This holds everything that leaves a quadcopter at the tail. Datum is the deck surface midway between the two rear posts, y aft, z up, in mm.

- The posts stand at (±10.5, 0), 6 mm thick at their ends, with 35 between deck and top plate. The top plate ends at y = 5.5.
- Two 5.5 mm battery leads, side by side, leave aft at z = 7.5. Pulls on them must not reach the solder joints.
- A radio receiver 10 wide and 4 high lies between the posts, back to y = 10.
- A dipole antenna has a hub 3.6 thick and 36 long, along x at y = 12, z = 18.6, with its 2.6 feed pointing forward.
- An SMA jack points up at y = 30, its flange top at z = 26.5. The flange is 16 x 6.6 x 1.6 with M2 holes 12.2 apart, and a 5 mm elbow hangs below. It carries a 150 mm antenna of about 11 g.

It must survive crashes. 3,000 a year.

A part that clips, grips and takes crashes should be soft, so I choose TPU. At 3,000 a year it is injection moulded. The mould opens along y, and one slide from above cores the post sleeves and the jack's pocket and holes. Most walls are about 2 mm, with 0.6° of draft.

The sleeves have 5.8 mm bores that grip the 6 mm post ends. They are 34.8 mm high, so the top plate traps them.

The battery leads spring through a 2.5 mm slit into a collar, whose last 7 mm stand free for a cable tie. That tie takes the pull. The dipole snaps into clips open to the rear, and a bar below gives two more ties a hold.

The jack's flange lies in a pocket that stops it turning, in a 4 mm shelf with two gussets up to the roof. The shelf is still soft: I estimate that 0.5 N at the antenna's tip tilts it 3.5°, which needs a test.

CAD program (build123d, mm):

```python
"""Tail mount. Slides over the rear standoffs; grips the battery leads and carries the dipole and the antenna jack. It leaves the mould along y."""

import math
from build123d import *

M2_CLEAR = 2.2
REAR_POST = (10.5, 94)
BATTERY_LEAD_D = 5.5
TAIL_W, TAIL_L, TAIL_H, TAIL_WALL, TAIL_SLEEVE_D, TAIL_BORE = 30.6, 24, 34.8, 2.2, 9.6, 5.8
TAIL_EDGE = 3
TAIL_PROUD, TAIL_DRAFT, TAIL_GRIP = 0.3, 0.6, 0.2
COLLAR_Z, COLLAR_YS, COLLAR_WALL, COLLAR_SLIT, COLLAR_FREE = 7.5, (12.5, TAIL_L), 2, 2.5, 7  # slit collar that grips the battery leads
TIE_W = 2.5
TIE_T = 1
DIPOLE_Y = 12
DIPOLE_Z = 18.6
DIPOLE_HUB_D = 3.6
DIPOLE_BAR_H = 3
DIPOLE_TIE_X = 2.7
SMA_Y = 30
SMA_Z = 26.5
FLANGE_L = 16
FLANGE_W = 6.6
FLANGE_T = 1.6
FLANGE_PITCH = 12.2
ELBOW_D = 5
SHELF_T, SHELF_END, GUSSET_X = 4, SMA_Y + 7, 9.4
UP = (Align.CENTER, Align.CENTER, Align.MIN)


def rounded(corners):
    """A polygon of (x, y, corner radius)."""
    if sum(a[0] * b[1] - a[1] * b[0] for a, b in zip(corners, corners[1:] + corners[:1])) < 0:
        corners = corners[::-1]
    points, bends = [Vector(x, y) for x, y, _ in corners], []
    for k, (p, (_, _, radius)) in enumerate(zip(points, corners)):
        back, on = (points[k - 1] - p).normalized(), (points[(k + 1) % len(points)] - p).normalized()
        leg = radius / math.tan(math.acos(max(-1, back.dot(on))) / 2)
        bends.append((p + back * leg, p + on * leg, -back))
    edges = []
    for k, (start, end, way) in enumerate(bends):
        if (start - bends[k - 1][1]).length > 1e-6:
            assert (start - bends[k - 1][1]).dot(way) > 0, f"no room for the radius at {corners[k]}"
            edges.append(Edge.make_line(bends[k - 1][1], start))
        if (end - start).length > 1e-6:
            edges.append(Edge.make_tangent_arc(start, way, end))
    return Face(Wire(edges))


def both_sides(half):
    """The corners of one side, and their mirror images in x."""
    return half + [(-x, y, r) for x, y, r in reversed(half) if x]


def pair(x, y):
    return [(-x, y), (x, y)]


FLANGE_SCREWS = pair(FLANGE_PITCH / 2, 0)


def tail_window():
    """The room between the sleeves: for the leads and the receiver, and above them for the dipole's feed stub and ties."""
    under_bar = DIPOLE_Z - DIPOLE_HUB_D / 2 - DIPOLE_BAR_H - TIE_T
    with BuildPart() as window:
        for width, low, high, depth in ((2 * REAR_POST[0] - TAIL_SLEEVE_D - 0.1, 0, under_bar + 0.5, COLLAR_YS[0]),
                                        (2 * DIPOLE_TIE_X + TIE_W + 1.5, under_bar - 1, DIPOLE_Z, DIPOLE_Y - DIPOLE_HUB_D / 2)):
            with BuildSketch(-Plane.XZ):
                with Locations((0, -(low + high) / 2)):
                    Rectangle(width, high - low)
            extrude(amount=depth, taper=3)
    return window.part


def lead_slot(more):
    """Both battery leads side by side, and `more` all round."""
    with BuildSketch() as slot:
        SlotCenterToCenter(BATTERY_LEAD_D, BATTERY_LEAD_D + 2 * more)
    return slot.sketch


wall, shell, roof = TAIL_WALL, TAIL_H - 2 * TAIL_PROUD, TAIL_H - TAIL_PROUD - TAIL_WALL
bar_z = DIPOLE_Z - (DIPOLE_HUB_D + DIPOLE_BAR_H) / 2
with BuildPart() as mount:
    with BuildSketch(-Plane.XZ):  # cheeks and roof
        add(rounded(both_sides([(TAIL_W / 2, -TAIL_PROUD, 0.6), (TAIL_W / 2, -TAIL_PROUD - shell, TAIL_EDGE)])))
    extrude(amount=TAIL_L, taper=TAIL_DRAFT)
    with BuildSketch(Plane.XZ.offset(-TAIL_L)):
        RectangleRounded(TAIL_W - 2 * wall, 2 * roof, 1)
    extrude(amount=TAIL_L + 1, taper=TAIL_DRAFT, mode=Mode.SUBTRACT)
    with BuildSketch(-Plane.XZ):  # collar of the battery leads
        with Locations((0, -COLLAR_Z)):
            add(lead_slot(COLLAR_WALL))
    extrude(amount=COLLAR_YS[1], taper=TAIL_DRAFT)
    for z, height, depth in ((COLLAR_Z, wall, COLLAR_YS[1] - COLLAR_FREE), (bar_z, DIPOLE_BAR_H, DIPOLE_Y + DIPOLE_HUB_D / 2)):  # its webs, and the dipole's bar
        with BuildSketch(-Plane.XZ):
            with Locations((0, -z)):
                Rectangle(TAIL_W - wall, height)
        extrude(amount=depth, taper=TAIL_DRAFT)
    with BuildSketch(Plane.XZ.offset(-COLLAR_YS[1])):
        with Locations((0, COLLAR_Z)):
            add(lead_slot(0))
            Rectangle(COLLAR_SLIT, COLLAR_Z, align=(Align.CENTER, Align.MAX))
    extrude(amount=COLLAR_YS[1] + 1, taper=TAIL_DRAFT, mode=Mode.SUBTRACT)
    add(tail_window(), mode=Mode.SUBTRACT)
    with BuildSketch(Plane.XZ.offset(-TAIL_L)):  # shelf of the antenna jack
        with Locations((0, SMA_Z - SHELF_T / 2)):
            Rectangle(TAIL_W - wall - 1, SHELF_T)
    extrude(amount=TAIL_L, taper=-TAIL_DRAFT)
    with BuildSketch(Plane.XY.offset(SMA_Z)):
        add(rounded(both_sides([(TAIL_W / 2 - 1, TAIL_L, 0), (GUSSET_X + wall / 2 + 0.6, SHELF_END, 1.5)])))
    extrude(amount=-SHELF_T)
    with BuildSketch(Plane.XZ.offset(-TAIL_L)):  # two walls tie the shelf to the roof
        with Locations(pair(GUSSET_X, (SMA_Z + roof) / 2)):
            Rectangle(wall, roof - SMA_Z + 1)
    extrude(amount=TAIL_L, taper=-TAIL_DRAFT)
    for x, _ in pair(GUSSET_X, 0):  # and run on past the jack as gussets
        with BuildSketch(Plane.YZ.offset(x)):
            add(rounded([(TAIL_L, SMA_Z, 0), (SHELF_END - 1, SMA_Z, 0), (SHELF_END - 1, SMA_Z + 1.5, 0), (TAIL_L, roof + 1, 0)]))
        extrude(amount=wall / 2, both=True)
    with Locations(pair(REAR_POST[0], 0)):
        Cylinder(TAIL_SLEEVE_D / 2, TAIL_H, align=UP)
        Hole(TAIL_BORE / 2)
    with BuildSketch(Plane.XY.offset(SMA_Z)):  # the flange's pocket keys the jack
        with Locations((0, SMA_Y)):
            SlotOverall(FLANGE_L, FLANGE_W)
    extrude(amount=-FLANGE_T, mode=Mode.SUBTRACT)
    with Locations((0, SMA_Y)):
        Hole((ELBOW_D + TAIL_GRIP) / 2)
        with Locations(FLANGE_SCREWS):
            Hole(M2_CLEAR / 2)
    with BuildSketch(Plane.YZ):  # clips of the dipole
        with Locations((DIPOLE_Y, DIPOLE_Z)):
            Circle((DIPOLE_HUB_D - 2 * TAIL_GRIP) / 2)
            throat, mouth = DIPOLE_HUB_D / 2 - 0.5, TAIL_L - DIPOLE_Y + 1
            Polygon((0, -throat), (1.5, -throat), (mouth, -throat - 1.5), (mouth, throat + 1.5), (1.5, throat), (0, throat), align=None)
    extrude(amount=TAIL_W, both=True, mode=Mode.SUBTRACT)

result = mount.part
```
